For a driven wheel of an ultraviolet disinfection robot, design the tread that grips polished floors. The rigid rim is 88 mm across and 20 mm wide, with a groove 2 mm deep that is 18 mm wide at the top and 14 mm at the bottom. The rolling diameter should be about 102 mm. Each wheel carries 19 N, and 150 N when someone leans on the robot; the floor's grip limits the drive force to about 14 N in normal running. The lamp makes ozone, and the tread must be replaceable without glue. Twenty are made a year.

Ozone decides the material. A tyre held on by stretch is under constant tension, which is when natural rubber cracks in ozone; EPDM doesn't.

The inside follows the rim's groove but is 0.9 mm smaller in radius, so it sits stretched by 0.9 / 42 = 2 %. That tension and the tapered groove hold it in place of glue, and it can be levered off by hand.

At 19 mm it is 1 mm narrower than the rim. The tread is crowned by 0.8 mm and its edges rounded by 2 mm, so the robot runs on the middle of the tread and the contact stays in one place when it turns. Moulded radius is 51 mm; stretching adds a little, which the route's calibration takes up.

At twenty a year, a simple two-part press mould is enough. It parts round the middle of the tread, the largest diameter, so both halves draw off freely.

The model, in FreeCAD:

```python
"""Tyre."""

import math

import FreeCAD as App
import Part
from FreeCAD import Vector

WHEEL_R = 51
WHEEL_WEB, WHEEL_W, DISC_R = 6, 20, 44
RIM_GROOVE = 2
RIM_LAND = 1
TYRE_W, TYRE_CROWN, TYRE_EDGE, TYRE_STRETCH = 19, 0.8, 2, 0.9


def rim_groove(less=0):
    """The tyre's seat as radius and z, from the outer face inward."""
    outer, inner, seat = WHEEL_WEB - RIM_LAND, WHEEL_WEB - WHEEL_W + RIM_LAND, DISC_R - RIM_GROOVE
    return [(r - less, z) for r, z in ((DISC_R, outer), (seat, outer - RIM_GROOVE), (seat, inner + RIM_GROOVE), (DISC_R, inner))]


middle, bead = WHEEL_WEB - WHEEL_W / 2, DISC_R - TYRE_STRETCH
outer, inner = middle + TYRE_W / 2, middle - TYRE_W / 2

# The crown's arc, and the edge roundings tangent to it and to the side faces
crown_r = ((TYRE_W / 2) ** 2 + TYRE_CROWN ** 2) / (2 * TYRE_CROWN)
crown_x = WHEEL_R - crown_r
edge_z = TYRE_W / 2 - TYRE_EDGE
edge_x = crown_x + math.sqrt((crown_r - TYRE_EDGE) ** 2 - edge_z ** 2)
angle = math.atan2(edge_z, edge_x - crown_x)
half = (angle + math.pi / 2) / 2
crown_end_x = crown_x + crown_r * math.cos(angle)
crown_end_z = crown_r * math.sin(angle)
round_x = edge_x + TYRE_EDGE * math.cos(half)
round_z = edge_z + TYRE_EDGE * math.sin(half)

points = [(edge_x, outer), (bead, outer), *rim_groove(TYRE_STRETCH), (bead, inner), (edge_x, inner)]
points = [Vector(r, 0, z) for r, z in points]
crown_low = Vector(crown_end_x, 0, middle - crown_end_z)
crown_high = Vector(crown_end_x, 0, middle + crown_end_z)

edges = [Part.LineSegment(a, b).toShape() for a, b in zip(points, points[1:])]
edges += [
    Part.Arc(points[-1], Vector(round_x, 0, middle - round_z), crown_low).toShape(),
    Part.Arc(crown_low, Vector(WHEEL_R, 0, middle), crown_high).toShape(),
    Part.Arc(crown_high, Vector(round_x, 0, middle + round_z), points[0]).toShape(),
]
section = Part.Face(Part.Wire(edges))
tyre = section.revolve(Vector(0, 0, 0), Vector(0, 0, -1), 360)

result = tyre
Part.show(result)
```
